Round tooling, 457 mm across and up to 75 kg, is set down by hand on three level arms, and a part like this at the end of each arm keeps it in place. The arm's end face is upright, 230 mm from the centre, 25 mm wide and 16 high, with two M5 threads 12 mm apart at half its height. The tooling rests on the arm's top. People put it down as much as 6 mm off centre, and it should then slide home by itself, with a third of its weight on one part. Nothing may reach over the tooling. It's used indoors, and 120 are needed a year.

The part is a small upright wall with a ramp on its inner side. Its outline, 25 × 36 mm, is laser-cut from 10 mm aluminium, which is light and softer than steel against the tooling, and the ramp is then milled.

The ramp leans 30 degrees from upright and gives 8 mm over the top 14. With 1.5 mm of play round the tooling, that catches more than the 6 mm asked. Below it 6 mm of straight wall is left above the arm to hold the tooling.

A third of the weight is 245 N, which such a slope turns into 425 N outward. At the very top that bends the section through the two 5.5 mm screw holes with about 50 MPa. The ramp leaves 2 mm at the top edge, whose corners are rounded to 5 mm.

On a bare ramp the tooling can stick instead of sliding home. Dry metal on aluminium has a friction of about 0.5. The ramp then pushes inward with only 245 × tan(60° − 26.6°) = 162 N, while the other two arms, of bare aluminium, carry 490 N and hold back 245 N. Tape on the arms alone wouldn't do. Tooling set down toward the gap between two arms lies on two ramps and must slide down them aslant. Each bare ramp then presses with 245 / (0.5 + 0.5 × 0.655) = 296 N, of which only 296 × (0.433 − 0.5 × 0.756) = 16 N points home. That makes 33 N for both, and the third arm holds back 49 N even with tape.

The ramp is therefore covered with slippery polyethylene tape (UHMW-PE), 25 mm wide and 0.2 thick, and the arms' designer is asked for the same tape on the outer 30 mm of each arm's top. With a friction of 0.2, one ramp pushes with 245 × tan(60° − 11.3°) = 279 N, and the other two arms hold back 98 N. Bare arms would hold back 245 N, which leaves too little to spare. Two ramps press with 245 / (0.5 + 0.2 × 0.655) = 388 N each and push home with 2 × 388 × (0.433 − 0.2 × 0.756) = 219 N, against 49 N on the third arm. The tooling slides both ways.

The part in build123d (millimetres):

```python
"""Platen lip. It lies on its inner side: x runs across the arm, y up from the arm's underside, z outward from the arm's end face."""

import math
from build123d import *

ARM_W = 25
ARM_H = 16
LIP_H, LIP_T, LIP_SCREW, LIP_RAMP, LIP_LEAN = 36, 10, 6, 8, 30  # the ramp centres tooling that is set down so far aside
CLEAR = {3: 3.4, 4: 4.5, 5: 5.5, 6: 6.6, 8: 9, 10: 11, 12: 13.5, 16: 17.5}
DOWN = (0, 0, -1)
LOW = (Align.CENTER, Align.CENTER, Align.MIN)


def toward(point, way, x=None):
    """A place whose z axis points that way."""
    return Plane(origin=point, x_dir=x, z_dir=way).location


def drill(d, depth, points, way=DOWN, tip=False):
    with Locations(*[toward(p, way) for p in points]):
        Cylinder(d / 2, depth, align=LOW, mode=Mode.SUBTRACT)
        if tip:
            with Locations((0, 0, depth)):
                Cone(d / 2, 0, 0.3 * d, align=LOW, mode=Mode.SUBTRACT)


LIP_RAMP_H = LIP_RAMP / math.tan(math.radians(LIP_LEAN))

with BuildPart() as lip:
    with BuildSketch() as outline:
        Rectangle(ARM_W, LIP_H, align=(Align.CENTER, Align.MIN))
        fillet(outline.vertices().group_by(Axis.Y)[-1], 5)
    extrude(amount=LIP_T)
    with BuildSketch(Plane.YZ):  # the ramp, which is then covered with UHMW-PE tape, 25 wide
        Polygon((LIP_H - LIP_RAMP_H, 0), (LIP_H, 0), (LIP_H, LIP_RAMP), align=None)
    extrude(amount=ARM_W, both=True, mode=Mode.SUBTRACT)
    drill(CLEAR[5], LIP_T, [(y, ARM_H / 2, LIP_T) for y in (-LIP_SCREW, LIP_SCREW)])

result = lip.part
```
